A wire link pulls this arm to turn the square bar that unlocks a table top. Taking the bar's axis as datum, the bar is 10 mm square, the 6 mm wire passes through the arm 38 mm below and 3 mm toward the hinge, and the table board is 20 mm above; the link pulls with up to 100 N and the bar turns 18 degrees. The arm also stands against the end of an 18 mm plastic bearing and so keeps the bar from wandering lengthwise, which means that it has to be set along the bar at assembly and then hold its place, on 4,000 pieces a year.

The load is small, 100 x 0.038 = 3.8 N m, so the grip on the bar decides the thickness. The arm is laser cut from 8 mm mild steel plate and zinc plated. That leaves 2 mm on each side of an M4 set screw, tapped in from the edge.

A 10.2 mm square hole carries the turning load, and the screw only holds the place along the bar. The hub has a 14 mm radius: 9 mm of metal for the thread, 6 mm clear of the board, and a broad face against the bearing.

From there the sides run straight to a 9 mm radius round the link's 6.2 mm hole, which leaves almost 6 mm of metal beside the wire.

The part in CadQuery (millimetres):

```python
"""Crank."""

from math import acos, atan2, cos, hypot, sin
import cadquery as cq

BAR_W = 10
BAR_PLAY = 0.2
CRANK_EYE = (3, -38)
CRANK_T = 8
CRANK_HUB = 14
CRANK_TIP = 9
SET_D = 4
LINK_HOLE = 6.2


def on_hub(angle):
    return CRANK_HUB * cos(angle), CRANK_HUB * sin(angle)


def on_tip(angle):
    return CRANK_EYE[0] + CRANK_TIP * cos(angle), CRANK_EYE[1] + CRANK_TIP * sin(angle)


def crank_outline():
    lean = (CRANK_HUB - CRANK_TIP) / hypot(*CRANK_EYE)
    heading = atan2(CRANK_EYE[1], CRANK_EYE[0])
    left, right = [heading + side * acos(lean) for side in SIDES]
    return (
        cq.Workplane("XY")
        .moveTo(*on_hub(left))
        .lineTo(*on_tip(left))
        .threePointArc(on_tip(heading), on_tip(right))
        .lineTo(*on_hub(right))
        .threePointArc(on_hub(heading + acos(-1)), on_hub(left))
        .close()
    )


SIDES = (-1, 1)

crank = (
    crank_outline()
    .moveTo(0, 0)
    .rect(BAR_W + BAR_PLAY, BAR_W + BAR_PLAY)
    .moveTo(*CRANK_EYE)
    .circle(LINK_HOLE / 2)
    .extrude(CRANK_T / 2, both=True)
)
set_hole = cq.Workplane("YZ").circle(SET_D / 2).extrude(-2 * CRANK_HUB)

result = crank.cut(set_hole)
```
